- Carries a greenhouse boom's carriage or hose trolley along a steel rail.
- Rail: galvanised tube, 40 mm wide on top, with 4 mm corner radii. Other rollers do the sideways guiding.
- Datum: the rail's middle line. A stub axle with a 12 mm journal, its middle 25 mm above the rail's top, holds two 6001 ball bearings (12 x 28 x 8 mm) side by side, centred on it.
- Outboard, a 30 mm collar on the axle ends 19 mm from the middle line; a 16 mm shoulder leads from it to the bearings.
- Inboard, fixed hangers stand 40 mm from the middle line.
- Load 350 N with the boom tilting, at 16 m/min.
- Wet, warm, dusty; no greasing.
- Volume: 960 a year, with no money for a mould.

With guiding done elsewhere, the wheel needs no flange: a plain 50 mm tread, 36 mm wide. It ends 1 mm from the axle's collar, which keeps dirt off that side, and it covers the whole flat of the rail.

Acetal runs quietly, does not rust and spares the rail's zinc. On 32 mm of flat rail, 350 N presses it with about 21 MPa, far below its yield.

The bearings go in from the inboard side. Their seat is 27.9 mm for a 28 mm ring, so they press in by 0.1 mm. They stop at a lip with a 22 mm bore, which clears the axle's shoulder. A groove 29.4 mm across takes a circlip, because plastic relaxes and a press fit alone could creep. That leaves 10 mm of wall even at the groove.

I turn it from bar. Tread and seat are cut in one chucking, so they run true to each other.

The model, in CadQuery:

```python
"""Wheel. Its axis is z, from the inboard face at z = 0 outboard; the rail's middle line lies at z = 18."""

import cadquery as cq

WHEEL_D = 50
WHEEL_W = 36
BEARING_W = 8
SEAT_D = 27.9
LIP_D = 22
CIRCLIP_D = 29.4
CIRCLIP_W = 1.3


def bearing_seat(length, bearings):
    """The inside of the wheel, from its lip at z = length down to the mouth of the seat at z = 0."""
    depth = (length + bearings * BEARING_W) / 2
    return [(LIP_D / 2, length), (LIP_D / 2, depth), (SEAT_D / 2, depth), (SEAT_D / 2, 0.5), (SEAT_D / 2 + 0.5, 0)]


def circlip_groove(length, bearings):
    """Its radius, and the z of its flank at the bearing."""
    return CIRCLIP_D / 2, (length - bearings * BEARING_W) / 2


def housing(outside, length, bearings):
    radius, z = circlip_groove(length, bearings)
    body = (
        cq.Workplane("XZ")
        .polyline([*outside, *bearing_seat(length, bearings)])
        .close()
        .revolve(360, (0, 0, 0), (0, 1, 0))
    )
    groove = cq.Workplane("XY").workplane(offset=z - CIRCLIP_W).circle(radius).extrude(CIRCLIP_W)
    return body.cut(groove)


r = WHEEL_D / 2
result = housing([(r - 1, 0), (r, 1), (r, WHEEL_W - 1), (r - 1, WHEEL_W)], WHEEL_W, 2)
```
